This floor closes a mains-powered suction station and carries its contents; 100,000 a year. From the midplane (x), the docked robot's centre (y, rearward) and the floor (z), it lies inside 2.3 mm walls with outer faces at y 155 and 345, x ±80 in front, ±92 from y 204 to 280 and from there ±94 narrowing to ±88 at the rear, and meets 2.9 mm screws for the front (±46, 165, z 7.5), rear (along y, x ±69, z 12), canister cradle (−68, 186; 46, 184; 2, 260; z 74), liner (±78.5, 218, z 87.7), supply (64, 219 and 275, z 12), relay (75, 290 and 326, z 12) and motor cup (−70 and −18, 311, z 30). A 0.75 kg motor lies along y at x −44, z 50, its tail in a 15 mm radius rubber mount at y 202, where mains and low voltage must part; a 25 mm wide duct, floor at z 18 and top at z 48, runs from (2, 179) to (44, 324), fed by a funnel 54 mm wide at the front wall, and opens from below. Its clean-out cover takes four more 2.9 mm screws, at (33.2, 216.6), (−4.3, 227.4), (52.9, 284.6) and (15.4, 295.4). A fuse holder of 11 mm diameter stands at (79, 279), and four rubber feet 2 mm high go underneath. On each side the outer walls meet in a seam that slants from y 208, z 90 to y 280, z 2, beside the mains parts.

Everything stands on this piece and mains parts are fixed to it, so I mould it in flame-retardant ABS, with a 2.5 mm floor that the bosses grow from. Moulding puts the many screw heights into one piece, and no brackets are needed.

Cradle and liner sit high above the floor. I take their screws up inside sunk tubes, so that short screws serve and their heads stay out of the way underneath. Supply, relay and motor cup get solid bosses with pilot holes instead, since they are screwed from above.

At y 202 a wall, 2.4 mm thick at its foot and 1.4 mm at its top, rises to the motor's axis. Its half-round seat of 14.8 mm radius grips the rubber mount slightly, and the same wall parts mains from low voltage up to that height. For the duct, which goes in from above, it is notched to its top. Since the duct ends at z 48 and the cradle's half of the wall at z 50, a straight edge on that half would leave a slot 2 mm high and 31 mm wide between the two sides, with gaps of up to 0.8 mm beside the duct. I therefore ask the cradle's designer for a tongue on that half, from x −6.5 to 23.8 and down to z 48.2, which enters the notch with 0.3 mm to spare at each end. A bead of neutral silicone sealant, run up both sides of the duct and across its top just before the cradle goes on, fills what is left. The cradle must have its tongue before this floor is made: until then the two sides aren't surely parted over the duct. Two inner side walls reach z 86.

Under the duct the floor rises to a hollow plinth, whose recess leaves the duct open from below. All this draws straight up; only the two rear screw holes need a slide.

The model, in CadQuery:

```python
"""Sole."""

import math
import cadquery as cq

WALL, RIB, DRAFT, PLAY = 2, 1.6, 0.6, 0.2
COVE = WALL / 2  # radius in the inside corners between walls
BIG = 2.9
PILOT = 0.82  # pilot hole as a share of the screw
BOND = 0.05  # room for glue
SIDES = (1, -1)
PORT = (18, 8)
FACE_Y = 155
BACK_Y = 345
STATION_X = 95
FEET_Z = 2
SOLE_Z = 4.5
CORNER_R = 22
CHEEK_Y = 208
CREASE_Y = 280
SKIN = 2.3
LINER_FEET, LINER_FOOT_Z = [(s * 78.5, 218) for s in SIDES], (87.7, 90.1)  # clamped between sole and cradle
SIDE_WALL_X, SIDE_WALL_Y, SIDE_WALL_Z = (85.9, 88.6), (226, 296), 86  # inner wall behind the slanted seam: its faces, its end at top and foot, its top
CRADLE_SCREWS, CRADLE_SEAT_Z = [(-68, 186), (46, 184), (2, 260)], 74
LUG_X, LUG_Z = 69, 12  # the tower's screws into the sole
BASE_SCREWS, BASE_SEAT_Z = [(s * 46, 165) for s in SIDES], 7.5  # from below
PIPE_X = 44
PIPE_Y = 324
PLENUM_Z = (30, 72)
DUCT_START, DUCT_R, DUCT_FLOOR_Z, PLINTH_R = (2, 179), 12.5, 18, 18.3  # a straight air way of 25 x 28, level with the port's sill
TRAP_Y, TRAP_SCREW_Y, TRAP_SCREW_OUT, TRAP_Z = 218, (222, 290), 19.5, (12.1, 14.1, 15.5)  # clean-out cover: its start, its screws, its flange and the seat of its seal
VAC_Z = 50
VAC_Y = (198, 296)
VAC_TAIL_R = 12
CUP_SCREWS = [(-PIPE_X + s * 26, 311) for s in SIDES]
SUPPLY_SCREWS, RELAY_SCREWS, UNIT_SEAT_Z = [(64, 219), (64, 275)], [(75, 290), (75, 326)], 12
FUSE_AT, FUSE = (79, 279), (11, 36)  # fuse holder
FAR = 400


def both(half):
    """The +x half of an outline, with its mirror image."""
    return [*half, *[(-x, y) for x, y in half[::-1]]]


def polar(r, angle, x=0, y=0):
    return x + r * math.cos(math.radians(angle)), y + r * math.sin(math.radians(angle))


def lean(height, angle=DRAFT):
    return abs(height) * math.tan(math.radians(angle))


def slot(p, q, r, a, b, draft=DRAFT):
    """A slot from point p to point q, from level a to level b, narrowing by the draft."""
    length, angle = math.dist(p, q), math.degrees(math.atan2(q[1] - p[1], q[0] - p[0]))
    height, top_r = b - a, r - lean(b - a, draft)
    bar = cq.Workplane("YZ").polyline([(-r, 0), (r, 0), (top_r, height), (-top_r, height)]).close().extrude(length)
    end = (
        cq.Workplane("XZ")
        .polyline([(0, 0), (r, 0), (top_r, height), (0, height)])
        .close()
        .revolve(180, (0, 0, 0), (0, 1, 0))
    )
    return (
        bar.union(end.rotate((0, 0, 0), (0, 0, 1), 90))
        .union(end.rotate((0, 0, 0), (0, 0, 1), -90).translate((length, 0, 0)))
        .rotate((0, 0, 0), (0, 0, 1), angle)
        .translate((*p, a))
    )


def pegs(r, places, a, b):
    """Round pegs from level a to level b, narrowing by the draft."""
    peg = cq.Solid.makeCone(r, r - lean(b - a), abs(b - a), dir=cq.Vector(0, 0, b - a))
    return cq.Workplane(origin=(0, 0, a)).pushPoints(places).eachpoint(lambda at: peg.moved(at), True)


def bores(d, places, a, b):
    return cq.Workplane(origin=(0, 0, a)).pushPoints(places).circle(d / 2).extrude(b - a)


def footed(solid, level, r=COVE):
    """A wall or boss on a floor, whose root runs out in a fillet."""
    floor = cq.Workplane(origin=(0, 0, level - 1)).box(2 * FAR, 2 * FAR, 1, centered=(True, True, False))
    reach = FAR - 1
    root = cq.selectors.BoxSelector((-reach, -reach, level - 0.1), (reach, reach, level + 0.1), boundingbox=True)
    return floor.union(solid).edges(root).fillet(r).cut(floor)


def posts(body, places, root, top, screw=BIG):
    """Bosses with pilot holes for thread-forming screws."""
    body = body.union(footed(pegs(screw + lean(top - root), places, root, top), root))
    return body.cut(pegs(PILOT * screw / 2, places, top, top - min(top - root + 0.5, 8 * screw)))


def wells(body, places, outside, seat, screw=BIG, floor=None):
    """Sunk tubes that take screw heads up to the bosses of the next piece; given the floor's level, they run out on it in a fillet."""
    r = screw + 0.3 + lean(seat - outside)
    if floor:
        tubes = footed(pegs(r + RIB, places, floor, seat), floor)
    else:
        tubes = pegs(r + RIB, places, outside + 0.5, seat)
    body = body.union(tubes).cut(pegs(r, places, outside, seat - WALL))
    return body.cut(bores(screw + 0.3, places, outside, seat))


def sole_plate(inset):
    x = STATION_X - 3.3 - inset
    base = (
        cq.Workplane(origin=(0, 0, FEET_Z))
        .polyline(both([(x - 12 + inset / 4, FACE_Y + inset), (x, CHEEK_Y - 4), (x + lean(CREASE_Y - CHEEK_Y), CREASE_Y)]))
        .close()
        .extrude(SOLE_Z - FEET_Z)
        .edges("|Z and <Y")
        .fillet(CORNER_R - inset)
    )
    x = STATION_X - inset
    tower = (
        cq.Workplane(origin=(0, 0, FEET_Z))
        .polyline(both([(x + 0.1, CHEEK_Y - 10), (x - 1.2, CREASE_Y), (x - 7, BACK_Y - inset)]))
        .close()
        .extrude(SOLE_Z - FEET_Z)
        .edges("|Z and >Y")
        .fillet(17 - inset)
    )
    rear = cq.Workplane(origin=(0, CREASE_Y - 1, 0)).box(2 * FAR, FAR, FAR, centered=(True, False, True))
    return base.union(tower.intersect(rear))


TAIL_Y = VAC_Y[0] + 4  # the bulkhead, half on the sole and half on the cradle: it carries the motor's tail, and shuts the mains room off from the board


def tail_wall(root, edge, half):
    wall = cq.Workplane(origin=(0, TAIL_Y, root)).rect(2 * half, 2.4).extrude(edge - root, taper=DRAFT)
    tail = cq.Workplane("XZ", origin=(-PIPE_X, TAIL_Y + 3, VAC_Z)).circle(VAC_TAIL_R + 2.8).extrude(6)
    return footed(wall, root).cut(tail)


def sole_holes():
    return (
        cq.Workplane("XZ", origin=(0, BACK_Y, 0))
        .pushPoints([(s * LUG_X, LUG_Z) for s in SIDES])
        .circle(PILOT * BIG / 2)
        .extrude(12)
    )


def on_duct(y, out=0.0):
    """The point of the floor duct's middle line at that y, or so far beside it."""
    angle = math.degrees(math.atan2(PIPE_Y - DUCT_START[1], PIPE_X - DUCT_START[0]))
    return polar(out, angle - 90, DUCT_START[0] + lean(y - DUCT_START[1], 90 - angle), y)


TRAP_SCREWS = [on_duct(y, s * TRAP_SCREW_OUT) for y in TRAP_SCREW_Y for s in SIDES]
DUCT_MOUTH_Y = FACE_Y + SKIN + 2.1


def duct(grow, ear_r, a, b, front=DUCT_MOUTH_Y):
    """The air way, grown by so much: a funnel from the port, then a straight run to the riser, with ears for the cover's screws."""
    mouth_x, (x, y) = PORT[0] + 9 + grow, on_duct(198)
    funnel = (
        cq.Workplane(origin=(0, 0, a))
        .polyline([(-mouth_x, front), (mouth_x, front), (mouth_x, 166 + grow / 3), (x + 10 + grow, y), (x - 10 - grow, y), (-mouth_x, 166 + grow / 3)])
        .close()
        .extrude(b - a, taper=DRAFT)
    )
    run = slot(DUCT_START, (PIPE_X, PIPE_Y), DUCT_R + grow, a, b)
    return funnel.union(run).union(slot(*TRAP_SCREWS[:2], ear_r, a, b)).union(slot(*TRAP_SCREWS[2:], ear_r, a, b))


def side_walls():
    (x0, x1), (top, foot) = SIDE_WALL_X, SIDE_WALL_Y
    y0, y1 = TAIL_Y + 0.5, foot + 1
    walls = (
        cq.Workplane(origin=(0, 0, SOLE_Z))
        .pushPoints([(s * (x0 + x1) / 2, (y0 + y1) / 2) for s in SIDES])
        .rect(x1 - x0, y1 - y0)
        .extrude(SIDE_WALL_Z - SOLE_Z, taper=0.5)
    )
    side = (
        cq.Workplane("YZ")
        .polyline([(0, SOLE_Z), (foot, SOLE_Z), (top, SIDE_WALL_Z), (0, SIDE_WALL_Z)])
        .close()
        .extrude(x1, both=True)
    )
    return footed(walls, SOLE_Z).intersect(side)


sole = sole_plate(SKIN + PLAY)
lug_y0, lug_y1 = BACK_Y - 11, BACK_Y - SKIN - PLAY
lugs = (
    cq.Workplane(origin=(0, 0, SOLE_Z))
    .pushPoints([(s * LUG_X, (lug_y0 + lug_y1) / 2) for s in SIDES])
    .rect(6.2, lug_y1 - lug_y0)
    .extrude(LUG_Z + 3 - SOLE_Z, taper=DRAFT)
)
sole = sole.union(lugs).cut(sole_holes())
sole = sole.union(side_walls()).union(tail_wall(SOLE_Z, VAC_Z, SIDE_WALL_X[0] + 1.5))

# Plinth under the floor duct; its recess takes the clean-out cover
grow = PLINTH_R - DUCT_R
sole = sole.cut(slot(DUCT_START, (PIPE_X, PIPE_Y), DUCT_R + WALL + PLAY, DUCT_FLOOR_Z, VAC_Z + 1, -DRAFT))  # the bulkhead's notch: a tongue, asked of the cradle, and a bead of sealant are to shut it round the duct
plinth = footed(duct(grow, 7, SOLE_Z, DUCT_FLOOR_Z), SOLE_Z)
plinth_y0, plinth_y1 = DUCT_MOUTH_Y - 0.1, BACK_Y - SKIN - PLAY - 0.1
room = cq.Workplane(origin=(0, plinth_y0, 0)).box(2 * FAR, plinth_y1 - plinth_y0, FAR, centered=(True, False, False))
sole = sole.union(plinth.intersect(room))  # no fillet under the duct's seal or past the rear edge
sole = wells(sole, CRADLE_SCREWS, FEET_Z, CRADLE_SEAT_Z, floor=SOLE_Z)
recess = duct(grow - WALL, 7 - WALL, FEET_Z, TRAP_Z[2], DUCT_MOUTH_Y + WALL)
sole = sole.cut(recess.faces(">Z").edges().fillet(RIB / 2))
sole = sole.cut(slot(on_duct(TRAP_Y), (PIPE_X, PIPE_Y), DUCT_R, TRAP_Z[2], DUCT_FLOOR_Z, 0))
sole = sole.cut(bores(BIG + 0.3, TRAP_SCREWS, TRAP_Z[2], DUCT_FLOOR_Z))

sole = wells(sole, LINER_FEET, FEET_Z, LINER_FOOT_Z[0], floor=SOLE_Z)
sole = wells(sole, BASE_SCREWS, FEET_Z, BASE_SEAT_Z)
sole = posts(sole, SUPPLY_SCREWS + RELAY_SCREWS, SOLE_Z, UNIT_SEAT_Z)
sole = posts(sole, CUP_SCREWS, SOLE_Z, PLENUM_Z[0])
sole = sole.union(cq.Workplane(origin=(*FUSE_AT, SOLE_Z)).circle(FUSE[0] / 2 + RIB).circle(FUSE[0] / 2 + BOND).extrude(4))

result = sole
```
